Two of these posts hold the lower and upper plates of a small quadcopter 25 mm apart, face to face, near its nose, which makes 600 a year. Each plate has a 2.2 mm hole on the post's axis. An M2 screw enters 4 mm from below and another 3.1 mm from above. The edges of an arm and of a middle plate pass about 3.2 mm from the axis, so the post must stay inside that. It sees about 3 N of pull from the loads on the upper plate, plus vibration and the knocks of rough landings, and someone has to be able to stop it turning while the screws are tightened.

The pull of 3 N is trivial for any metal, so the thread, the room and the mass decide. The post is turned from 6061-T6 hexagon bar, 3.5 mm across flats, and anodised. The bar's own flats give pliers a hold with no extra cut. The corners reach 2.0 mm from the axis, which leaves about 1 mm to the neighbouring edges, and 0.75 mm of wall stays outside the M2 thread at the flats.

Each end is tapped 6 mm deep, with the 1.6 mm drill going 0.7 mm further for the tap. That takes the 4 mm and 3.1 mm screw ends with room to spare and leaves the middle solid. The ends are bevelled to 3.4 mm round faces, so no sharp hexagon corner digs into the plates. Both ends are the same, so the post can go in either way up.

The part in FreeCAD (millimetres):

```python
"""Long standoff."""

import math

import FreeCAD as App
import Part
from FreeCAD import Vector

SOLE, PLATE_T, ARM_T, BAY_H = 2, 2, 3.5, 19.5
Z_ARM = SOLE + PLATE_T
Z_MIDDLE = Z_ARM + ARM_T
Z_BAY = Z_MIDDLE + PLATE_T
Z_TOP = Z_BAY + BAY_H
M2 = 2
M2_DRILL = 1.6
TAP_ROOM = 0.7
POST_AF, POST_FACE_D = 3.5, 3.4
POST_THREAD = 6
length = Z_TOP - Z_ARM

corner_r = POST_AF / 2 / math.cos(math.radians(30))
corners = [
    Vector(corner_r * math.cos(math.radians(60 * i)), corner_r * math.sin(math.radians(60 * i)), 0)
    for i in range(6)
]
post = Part.Face(Part.makePolygon(corners + corners[:1])).extrude(Vector(0, 0, length))

r = POST_FACE_D / 2
profile = Part.makePolygon([
    Vector(0, 0, 0),
    Vector(r, 0, 0),
    Vector(r + 1, 0, 1),
    Vector(r + 1, 0, length - 1),
    Vector(r, 0, length),
    Vector(0, 0, length),
    Vector(0, 0, 0),
])
turned = Part.Face(profile).revolve(Vector(0, 0, 0), Vector(0, 0, 1), 360)
post = post.common(turned)

for radius, depth in ((M2 / 2, POST_THREAD), (M2_DRILL / 2, POST_THREAD + TAP_ROOM)):
    post = post.cut(Part.makeCylinder(radius, depth))
    post = post.cut(Part.makeCylinder(radius, depth, Vector(0, 0, length - depth)))

result = post.removeSplitter()
Part.show(result)
```
